A gear in the grease-filled cheek of a robot's wrist turns on a double-row ball bearing, 12 × 28 × 12 mm, and a fixed pin has to carry that bearing from one side only. The cheek offers a 12 mm H7 hole, 18 mm long and open right through its wall, in a 20 mm spot face. The bearing's inner ring, which may be touched up to 17 mm diameter, has to lie 8 to 20 mm from that face, and the room is free up to 31 mm from it. Gear forces push across the pin with up to 1.33 kN. One goes into each robot, 1,500 a year.

With the load 14 mm out from the spot face, the pin is a short cantilever: 1,330 N × 14 mm on a 12 mm section gives 110 MPa, which plain C45 carries. It is turned and parted from bar, and both seats are ground. No wheel can grind a sharp corner at the collar, and what it leaves at the root would hold the collar off the spot face. So each seat has an undercut beside the collar, 2 mm wide and 0.3 mm deep, with a 0.25 mm radius in its corners, which at the root ends inside the hole's edge; the root's section there is 11.43 mm and, as the hole grips it only below the undercut, 16 mm from the load, it bends at 145 MPa, which C45 still carries.

The root is 12.03 mm and, with its undercut, 14 mm long, a press fit in the hole that needs no screw, keeps the grease in and ends 4 mm short of the wall's far side. A 16 mm collar, 8 mm long, rests on the spot face and sets the bearing's height; it touches only the inner ring.

The outer end is 11.98 mm, so the bearing slips on by hand. Its inner ring stands still under a steady load and needs no press fit. A groove for a 12 mm retaining ring, right behind the bearing, keeps it on, with 2.4 mm of pin left beyond the groove.

The model, in CadQuery:

```python
"""Idler pin; z = 0 is the root's inner end, and the cheek's spot face lies at z = 14."""

import cadquery as cq

SLIP = 0.02
EDGE = 0.5  # lead-in of turned edges
BEARING_BORE, BEARING_WIDTH = 12, 12
CLIP_D, CLIP_GROOVE, CLIP_WIDTH = 12, 11.5, 1.1  # a retaining ring: its seat, its groove's diameter and width
UNDERCUT, UNDERCUT_DEEP, UNDERCUT_R = 2, 0.3, 0.25  # where the ground seats meet the collar: width, depth and the radius in the corners

ROOT_D, ROOT_LENGTH = 12.03, 14
COLLAR_D, COLLAR_LENGTH = 16, 8
SEAT_D, SEAT_LENGTH = BEARING_BORE - SLIP, 15.5
COLLAR_TOP = ROOT_LENGTH + COLLAR_LENGTH

pin = (
    cq.Workplane("XY")
    .circle(ROOT_D / 2).extrude(ROOT_LENGTH - UNDERCUT)
    .faces(">Z").workplane()
    .circle(ROOT_D / 2 - UNDERCUT_DEEP).extrude(UNDERCUT)
    .faces(">Z").workplane()
    .circle(COLLAR_D / 2).extrude(COLLAR_LENGTH)
    .faces(">Z").workplane()
    .circle(SEAT_D / 2 - UNDERCUT_DEEP).extrude(UNDERCUT)
    .faces(">Z").workplane()
    .circle(SEAT_D / 2).extrude(SEAT_LENGTH - UNDERCUT)
)


def rims(body, *radii):
    """The round edges of the given radii."""
    return body.edges("%CIRCLE").filter(lambda e: any(abs(e.radius() - r) < 1e-4 for r in radii))


# the radius in the shoulders
pin = rims(pin, ROOT_D / 2 - UNDERCUT_DEEP, SEAT_D / 2 - UNDERCUT_DEEP).fillet(UNDERCUT_R)

# lead-ins on the collar and on both ends
pin = rims(pin, COLLAR_D / 2).chamfer(EDGE)
pin = pin.faces("<Z or >Z").edges().chamfer(EDGE)

groove = (
    cq.Workplane("XY", origin=(0, 0, COLLAR_TOP + BEARING_WIDTH))
    .circle(CLIP_D - CLIP_GROOVE / 2)
    .circle(CLIP_GROOVE / 2)
    .extrude(CLIP_WIDTH)
)

result = pin.cut(groove)
```
